In a small pilot valve, a rubber poppet moves 0.12 mm between a supply seat and an exhaust seat above it. This part holds the poppet and carries the solenoid. Heights count from the supply port, depths from the mounting face.

- Ports: supply, and output 4.8 mm above, each with a 1.5 x 1 mm O-ring. Holes for 1.6 mm screws lie 3.3 mm to either side, 2.4 mm up.
- Poppet: 2.4 mm wide, on an axis 6.6 mm deep; supply seat at 2.6 mm. A net 0.29 N shuts it against 7 bar. A lift spring, 1.9 mm wide and 2 mm long, pushes 0.9 mm above its face.
- Exhaust insert: 5.2 mm wide, from 5.8 to 6.7 mm; it vents upward.
- Solenoid: rests at 7.1 mm, with four 1.6 mm pegs, 1.8 mm long, at 9.7 x 6.4 mm. Its 5.8 x 2.8 mm armature ends at 7.1 mm and may rest only on the poppet's stem.
- The connector starts 13.2 mm deep.
- 200,000 a year.

The supply orifice is 0.4 mm wide because the closing force is so small. With its 0.05 mm land, the seat gives 7 bar an area of 0.2 mm², or 0.14 N against the 0.29 N that shuts it. A 0.8 mm orifice with the same land would give 0.45 N and blow open.

I mould the body in PBT with 30% glass. Ports and screw holes are cored from the mounting side, and one core from above forms orifice, seat and chamber together, so they share an axis.

The seat stands 1.1 mm above the chamber's floor, which gives the lift spring its 2 mm. The output way opens into the room round the insert.

A pocket 0.4 mm deep keeps the armature off the body, and a groove 1.5 mm wide leads the exhaust out of its side. The O-ring seats are 0.72 mm deep and squeeze the 1 mm cord by 28%.

The peg holes measure 1.6 mm as welded. They are moulded 0.1 mm a side narrower, and that stock melts. They run 0.4 mm deeper than the pegs.

CAD program (CadQuery, mm):

```python
"""Pilot body. The supply port lies at Z = 4.7, the mounting face at X = -6.6 and the poppet's axis at X = 0. As welded; as moulded, the seats of the insert and of the bobbin's pegs are narrower by the stock that melts."""

from math import radians, tan
import cadquery as cq

DRAFT = 0.6
EDGE = 0.4
SLOPE = tan(radians(DRAFT))
SUPPLY_Z = 4.7
OUTPUT_Z = 9.5
WAY_D = 0.8
FACE_GLAND = 0.72
PILOT_L, PILOT_W, PILOT_Z = 13.2, 10, (0.7, 11.8)
PILOT_SCREWS, PILOT_GRIP, PILOT_STEP = [(-3.3, 7.1), (3.3, 7.1)], 11.9, (0.5, 9)
LIFT = 0.12
SEAT_Z = 7.3
NOZZLE_H = 1.1
SUPPLY_D = 0.4
SEAT_LAND = 0.05
POPPET_D = 2.4
POPPET_T = 1.5
INSERT_D = 5.2
INSERT_Z = (10.5, 11.4)
EXHAUST_Z = SEAT_Z + POPPET_T + LIFT
WELD_STOCK = 0.1  # a side, in the ultrasonic shear joints
CORE_L = 5.8
CORE_W = 2.8
CORE_R = 0.5
PEG_PITCH = (9.7, 6.4)
PEG_D = 1.6
PEG_DEPTH = 1.8


def turned(profile):
    """A solid of revolution about Z from (radius, height) corners."""
    return cq.Workplane("XZ").polyline(profile).close().revolve(360, (0, 0, 0), (0, 1, 0))


def head_seats(screws, d, mouth, x, length):
    """Counterbores that open to the nearer side."""
    plane = cq.Workplane("YZ", origin=(x, 0, 0))
    mouths = [(y + (d if y > 0 else -d) / 2, z) for y, z in screws]
    return (
        plane.pushPoints(screws).circle(d / 2).extrude(length)
        .union(plane.pushPoints(mouths).rect(d, mouth).extrude(length))
    )


def oblong(width, height, z):
    """A prism at an even distance round the solenoid's core."""
    return (
        cq.Workplane("XY", origin=(0, 0, z))
        .rect(CORE_L + width - CORE_W, width)
        .extrude(height)
        .edges("|Z")
        .fillet(CORE_R + (width - CORE_W) / 2)
    )


def core_pin(root, tip, y, z, d=WAY_D):
    """A drafted hole along X, of that diameter at its tip."""
    length = tip - root
    return cq.Solid.makeCone(d / 2 + SLOPE * length, d / 2, length, cq.Vector(root, y, z), cq.Vector(1, 0, 0))


def valve_bore(stock=0):
    """One core forms orifice, supply seat, the poppet's guide and the insert's seat."""
    way, floor, guide, seat, (under, top) = SUPPLY_D / 2, SEAT_Z - NOZZLE_H, POPPET_D / 2 + 0.1, INSERT_D / 2, INSERT_Z
    step = top - 0.2 if stock else under
    return turned([(0, SUPPLY_Z), (way - 0.01, SUPPLY_Z), (way, SEAT_Z), (way + SEAT_LAND, SEAT_Z), (0.6, SEAT_Z - 0.3), (0.7, floor), (guide - 0.03, floor),
                   (guide, EXHAUST_Z), (seat - WELD_STOCK, EXHAUST_Z), (seat - WELD_STOCK, step), (seat, step), (seat, PILOT_Z[1]), (0, PILOT_Z[1])])


stock = 0

half, side, (low, top) = PILOT_L / 2, PILOT_W / 2, PILOT_Z
narrow = side - PILOT_L * SLOPE

pilot = (
    cq.Workplane("XY")
    .polyline([(-half, -side), (half, -narrow), (half, narrow), (-half, side)])
    .close()
    .extrude(top)
    .edges("|Z and <X")
    .fillet(0.1)
    .edges("|Z and >X")
    .fillet(EDGE)
)

# drafted underside
pilot = pilot.cut(
    cq.Workplane("XZ")
    .polyline([(-half, 0), (half, 0), (half, low + PILOT_L * SLOPE), (-half, low)])
    .close()
    .extrude(side, both=True)
)

# step under the connector
pilot = pilot.cut(
    cq.Workplane("XY", origin=(half, 0, 0))
    .box(2 * PILOT_STEP[0], PILOT_W, PILOT_STEP[1], centered=(True, True, False))
)

pilot = pilot.cut(valve_bore(stock))

# free room under the armature, and the exhaust groove
pilot = pilot.cut(oblong(CORE_W + 0.6, top, INSERT_Z[1])).cut(
    cq.Workplane("XY", origin=(0, side / 2, INSERT_Z[1])).rect(1.5, side).extrude(top)
)

pilot = (
    pilot.faces(">Z")
    .workplane(origin=(0, 0, top))
    .rarray(*PEG_PITCH, 2, 2)
    .cboreHole(PEG_D - 2 * WELD_STOCK, PEG_D, 0.4 if stock else PEG_DEPTH, PEG_DEPTH + 0.4)
)

pilot = pilot.cut(head_seats(PILOT_SCREWS, 3.5, 3.4, PILOT_GRIP - half, PILOT_L))
for y, z in PILOT_SCREWS:
    pilot = pilot.cut(cq.Solid.makeCone(0.97, 0.85, PILOT_GRIP, cq.Vector(-half, y, z), cq.Vector(1, 0, 0)))

# seats of the ports' rings
pilot = pilot.cut(
    cq.Workplane("YZ", origin=(-half, 0, 0))
    .pushPoints([(0, SUPPLY_Z), (0, OUTPUT_Z)])
    .circle(1.8)
    .extrude(FACE_GLAND)
)

pilot = pilot.cut(core_pin(-half, 0.6, 0, SUPPLY_Z, 1)).cut(core_pin(-half, -POPPET_D / 2, 0, OUTPUT_Z))

result = pilot
```
